- Upright between the doorway and the boarded part of a hutch's side wall.
- Datum: the sill's upper edge. The lintel's lower edge is 254.7 mm above it. Both are 20 mm thick and have slots 8 mm wide, 16 mm deep and 35 mm long between their round ends.
- On one side the doorway must stay 185 mm wide; on the other, boards 7.5 mm thick start 35 mm away and need 7.5 mm of grip, centred in the wall.
- A tray guide, 20 mm high, is glued across the inner face from 22 to 42 mm up.
- Worst load: an 8 kg animal leaning on it at mid-height, 80 N square to the wall.
- It is exposed to damp, droppings and gnawing.
- 6,000 a year.

A 35 x 20 mm cedar stick fills the space between doorway and boards and is flush with the sill and lintel. Under 80 N at mid-height the grooved section has 80 x 255 / 4 / 2,300 mm³ = 2.2 MPa, so it needs no more depth.

Each end has a tenon 7.8 mm thick and 15 mm long, glued into its slot. Sill and lintel shut the jamb in lengthwise, so it has no screw holes.

The boards' edge has a groove 8 x 8 mm, which leaves them 0.5 mm of end room. It runs straight through, tenons included, for one simple cut; the tenons keep 27 mm of their width. The doorway's edge stays plain. The stick is crosscut, tenoned, grooved and dipped.

The model, in CadQuery:

```python
"""Jamb, lying along x. The origin is at its middle, 127.35 mm above the sill's upper edge; the boards' edge is at -y."""

import cadquery as cq

W, T = 35, 20
SLOT, MORTISE, GROOVE = 8, 16, 8  # width, and the two depths
TENON, TENON_T = MORTISE - 1, SLOT - 0.2
COVER = 72
SWELL = 0.8  # room to swell, drawn at every lap though dry boards settle onto each other
DEEP_ROOM = 5
LAP_ROOM = 2.5
STEP_H = 390  # the sill's upper edge, above the ground
MID_V = STEP_H - W / 2
LINTEL_V = MID_V + 4 * COVER + DEEP_ROOM - SWELL - LAP_ROOM


def rail(span, width=W):
    tenons = cq.Workplane("XY").box(span + 2 * TENON, width, TENON_T)
    return cq.Workplane("XY").box(span, width, T).union(tenons)


groove = (
    cq.Workplane("XZ", origin=(0, -W / 2, 0))
    .rect(2 * LINTEL_V, SLOT)
    .extrude(-GROOVE)
)

result = rail(LINTEL_V - MID_V - W).cut(groove)
```
